Each wheel station of the survey vehicle has to come off the hull as one unit. Design the piece that joins its two suspension arms to the hull wall.

Take the wall's face as zero depth, the wheel axle's line as x 0, and heights from the ground. The wall has M6 studs at x ±47, heights 146 and 192, and two 6 mm pilot pins at x ±47, height 169, which set the wheel's alignment; their pitch may vary by a few tenths. The arms are 112.6 mm wide and 18 thick, and pivot 18 mm off the wall at heights 127 and 217, swinging ±11.3°. Their ends reach 9 mm behind the pivot. They turn on 10 mm screws in flanged bushes: 12 mm outside, 6 long, 1 mm flange. A 32 mm drive shaft passes at height 165, amid four M6 cap heads on a 70 mm circle, at 45°. The worst pivot load is 1.4 kN. Water and grit are normal. We build 120 a year.

Two legs with a back between them is a channel, so I saw it from stock 6061 channel, 127 x 50.8 x 6.35 mm, in 112 mm lengths. A billet part would turn most of the metal into chips.

The legs' inner faces are milled to 115 mm apart. That leaves 1 mm for each bush flange and 0.2 mm play a side, and makes the legs 6 mm thick, the same as the bush is long. The 12 mm seats are reamed in line through both legs. The seat pressure is 1400 / (12 × 6) = 19 MPa.

At full swing an arm's square corner comes 10.6 mm behind its pivot. The back is 6.35 thick, so about 1 mm stays free.

One pilot pin fits a 6.2 mm hole and the other a 6.2 x 8 slot along their line, which locates the bracket and still accepts the pitch error. A 66 mm square window passes the shaft and clears the screw heads by 3 mm. It is tumbled and anodised, with the bush seats masked.

The model, in CadQuery:

```python
"""Corner bracket."""

import cadquery as cq

AXLE_Z = 165
PIVOT_Y = 88
LOWER_Z = 127
UPPER_Z = 217
BRACKET_W, BRACKET_LEG, BRACKET_T, BRACKET_Z0, BRACKET_Z1, BRACKET_WINDOW = 127, 50.8, 6.35, 115, 227, 66
BRACKET_IN, BRACKET_STUDS = 57.5, [(x, z) for x in (-47, 47) for z in (146, 192)]  # the legs' milled inner faces
BRACKET_PINS = [(x, 169) for x in (-47, 47)]
PILOT_HOLE = 6.2
PILOT_SLOT = 8
LEAD_IN = 1
BUSH_D = 12
HULL_Y = 70
CLEAR = {3: 3.4, 4: 4.5, 5: 5.5, 6: 6.6, 8: 9}


def both_sides(half):
    """A whole outline from its half at +x."""
    return [*half, *[(-x, y) for x, y in half[::-1]]]


channel = both_sides([
    (BRACKET_W / 2, 0),
    (BRACKET_W / 2, BRACKET_LEG),
    (BRACKET_IN + LEAD_IN, BRACKET_LEG),
    (BRACKET_IN, BRACKET_LEG - LEAD_IN),
    (BRACKET_IN, BRACKET_T),
])

window = (
    cq.Workplane("XZ")
    .center(0, AXLE_Z)
    .rect(BRACKET_WINDOW, BRACKET_WINDOW)
    .extrude(-BRACKET_T)
    .edges("|Y")
    .fillet(7)
)

bracket = (
    cq.Workplane("XY", origin=(0, 0, BRACKET_Z0))
    .polyline(channel)
    .close()
    .extrude(BRACKET_Z1 - BRACKET_Z0)
    .cut(window)
)

bracket = (
    bracket.copyWorkplane(cq.Workplane("XZ"))
    .pushPoints(BRACKET_STUDS)
    .circle(CLEAR[6] / 2)
    .cutBlind(-BRACKET_T)
    # pilot pins in the hull set the wheel's alignment
    .pushPoints(BRACKET_PINS[:1])
    .circle(PILOT_HOLE / 2)
    .cutBlind(-BRACKET_T)
    # the slot lies along the line of the two pins, and takes up the scatter of their pitch
    .pushPoints(BRACKET_PINS[1:])
    .slot2D(PILOT_SLOT, PILOT_HOLE)
    .cutBlind(-BRACKET_T)
)

# H7 bush seats
bushes = (
    cq.Workplane("YZ", origin=(BRACKET_W / 2, 0, 0))
    .pushPoints([(PIVOT_Y - HULL_Y, z) for z in (LOWER_Z, UPPER_Z)])
    .circle(BUSH_D / 2)
    .extrude(-BRACKET_W)
)

result = bracket.cut(bushes)
```
